Please design the lid for the open end of a pulley housing on a linear axis. The housing's end face is 55 × 72 mm with 1 mm corner radii, round an opening of 42 × 62 mm. It has four M3 threads, 10 mm deep, on a rectangle of 47 × 62 mm about its centre. Inside, the heads of two adjusting screws stop 5 mm short of the end face, and a turning pulley comes within 2 mm of it when the belt is adjusted fully outward.

The lid keeps fingers and loose parts out and carries no working load. Fitters remove it to tension the belt. Nothing may stand proud of it, since it forms the end of the machine. Indoor use; 2,400 a year.

A flat lid with no load is a sheet part, so it is laser cut from 5052-H32 and anodised. The outline follows the housing, 55 × 72 mm with 1 mm corners, so no edge catches a sleeve.

Flush screws decide the thickness. A countersink for an M3 head, 6.8 mm across from a 3.4 mm hole, goes 1.7 mm deep. In 3 mm sheet that leaves 1.3 mm of straight hole under the head. The inside stays flat, so it takes nothing from the pulley's 2 mm.

The hole centres are 4 mm from the long edges, so the countersinks leave a 0.6 mm rim there. That is enough for a lid but means the holes must be countersunk on centre.

The part in build123d (millimetres):

```python
"""End cover. The origin is the middle of the lower 55 mm edge, on the inside face, 36 below the face's centre; Z points outward."""

from build123d import *

CLEAR = {3: 3.4, 4: 4.5, 5: 5.5}
SINK_D = 6.8
LEAD_IN = 0.5
EDGE_R = 1.0
WIDTH = 55.0
HOUSING_H = 72.0
COVER_T = 3.0
CORNER_PITCH = (47.0, 62.0)
DOWN = (Align.CENTER, Align.CENTER, Align.MAX)
ON_BASE = (Align.CENTER, Align.MIN)


def grid(dx, dy, cx=0.0, cy=0.0):
    """Four places round a centre."""
    return [(cx - dx / 2, cy - dy / 2), (cx + dx / 2, cy - dy / 2), (cx + dx / 2, cy + dy / 2), (cx - dx / 2, cy + dy / 2)]


def sink(d, depth):
    """A flat-bottomed hole down from the current locations."""
    Cylinder(d / 2, depth, align=DOWN, mode=Mode.SUBTRACT)


def mouth(d, lead=LEAD_IN):
    """The 90 degree lead-in or countersink of a hole."""
    Cone(d / 2, d / 2 + lead, lead, align=DOWN, mode=Mode.SUBTRACT)


def countersunk(through):
    sink(CLEAR[3], through)
    mouth(CLEAR[3], (SINK_D - CLEAR[3]) / 2)


CORNERS = grid(*CORNER_PITCH, cy=HOUSING_H / 2)

with BuildPart() as part:
    with BuildSketch():
        RectangleRounded(WIDTH, HOUSING_H, EDGE_R, align=ON_BASE)
    extrude(amount=COVER_T)
    with Locations((0, 0, COVER_T)), Locations(*CORNERS):
        countersunk(COVER_T)

result = part.part
```
